Cables share a shallow box with a roller chain and must never touch it. Datum: floor surface, in the chain's middle plane, midway between its sprockets.

- Chain: 17 mm wide over its pins, from 10 to 86.6 mm above the floor. Its guides are 20 mm wide.
- Sprocket teeth begin 295 mm from the middle, both ways.
- Three M5 floor studs, 24.6 mm inboard, at 0 and ±230 mm along the chain.
- Two cross members, 90 to 108 mm either side of the middle. Under the chain's upper run they are 63.1 mm high; their full-height part ends 16.6 mm inboard, with a 6 mm radius where the two meet.
- Lid 95 mm above the floor; a wall flange begins 15.9 mm outboard.
- A stiffening angle is fixed under the lid and comes off with it. Its flat leg is 93.2 mm above the floor; its upright leg begins 12.5 mm outboard and reaches down to 70.1 mm.
- Cables lean on it with up to 30 N.
- It goes in after the chain and comes out upward.
- Quantity: 400 a year.

Only cables push on this part, so light sheet is enough: 1.9 mm 5052, laser cut, with one bend each way. It needs no coating.

The upright wall stands 12.7 mm inboard of the chain's middle, 4.2 mm clear of the pins, and fits between the chain and the full-height parts of the cross members. The top lip, 91 mm up, reaches 9.4 mm past the middle. It covers the pins and clears the chain by 2.5 mm. It also stops 6.5 mm short of the wall flange, so the guard lifts straight out once the lid is off. With the lid on, the lid's angle lies 2.2 mm above the lip and 3.1 mm outboard of it.

A foot turned inboard takes the three studs. Two notches, 24 mm wide and 66.1 mm high, pass over the cross members with 3 mm on each side and above, or about 1 mm at their rounded corners. The metal over the notches keeps the guard in one piece.

Its length is 570 mm, ending 10 mm before the sprocket teeth. The sprockets themselves stay open, so cables there must be tied back.

The part in build123d (millimetres):

```python
"""Chain guard. It keeps the harness from the chain. It goes in after the chain, over the cross members' necks, and lifts straight out.

x runs outboard from the upright wall's inboard face, 14.6 mm inboard of the brief's datum; y runs along the chain, and z up from the floor.
"""

import math
from build123d import *

TYRE_R = 165
BODY_H = 100
SHEET = 1.9
BEND_R = SHEET
CLEAR = {3: 3.4, 3.5: 3.9, 4: 4.5, 5: 5.5, 6: 6.6, 8: 9}  # clearance holes, ISO 273 medium
AXLE_Z = TYRE_R
BELLY_Z = AXLE_Z - BODY_H / 2
FLOOR_Z = BELLY_Z + SHEET
MEMBER_Y = 90
MEMBER_FLANGE = 18
MEMBER_NECK = (143, 180)
GUARD_L, GUARD_X, GUARD_H, GUARD_FOOT, GUARD_TOP = 570, 176, 91, 19, 24
GUARD_STUDS, GUARD_STUD_X = (-230, 0, 230), 166
GUARD_NOTCH_W, GUARD_NOTCH_R = MEMBER_FLANGE + 6, 4
GUARD_NOTCH_Y, GUARD_NOTCH_H = MEMBER_Y + MEMBER_FLANGE / 2, MEMBER_NECK[1] + 3 - FLOOR_Z
UP = (Align.CENTER, Align.CENTER, Align.MIN)


def folded(plane, corners, thickness=SHEET, radius=BEND_R):
    """The section of a bent sheet, from the corners of its middle line."""
    with BuildSketch(plane) as section:
        with BuildLine():
            FilletPolyline(*corners, radius=radius + thickness / 2)
            offset(amount=thickness / 2, side=Side.BOTH, kind=Kind.ARC)
        make_face()
        for end, before in ((corners[0], corners[1]), (corners[-1], corners[-2])):
            way = math.degrees(math.atan2(end[1] - before[1], end[0] - before[0]))
            with Locations(Location(end, way)):
                Rectangle(thickness, 1.2 * thickness, align=(Align.MIN, Align.CENTER), mode=Mode.SUBTRACT)
    return section.sketch


mid = SHEET / 2
with BuildPart() as guard:
    extrude(folded(Plane.XZ, [(-GUARD_FOOT, mid), (mid, mid), (mid, GUARD_H - mid), (GUARD_TOP, GUARD_H - mid)]), amount=GUARD_L / 2, both=True)
    with Locations(*[(GUARD_STUD_X - GUARD_X, y) for y in GUARD_STUDS]):
        Cylinder(CLEAR[5] / 2, SHEET, align=UP, mode=Mode.SUBTRACT)
    with BuildSketch(Plane.YZ):
        with GridLocations(2 * GUARD_NOTCH_Y, 0, 2, 1):
            RectangleRounded(GUARD_NOTCH_W, 2 * GUARD_NOTCH_H, GUARD_NOTCH_R)
    extrude(amount=GUARD_FOOT, both=True, mode=Mode.SUBTRACT)

result = guard.part
```
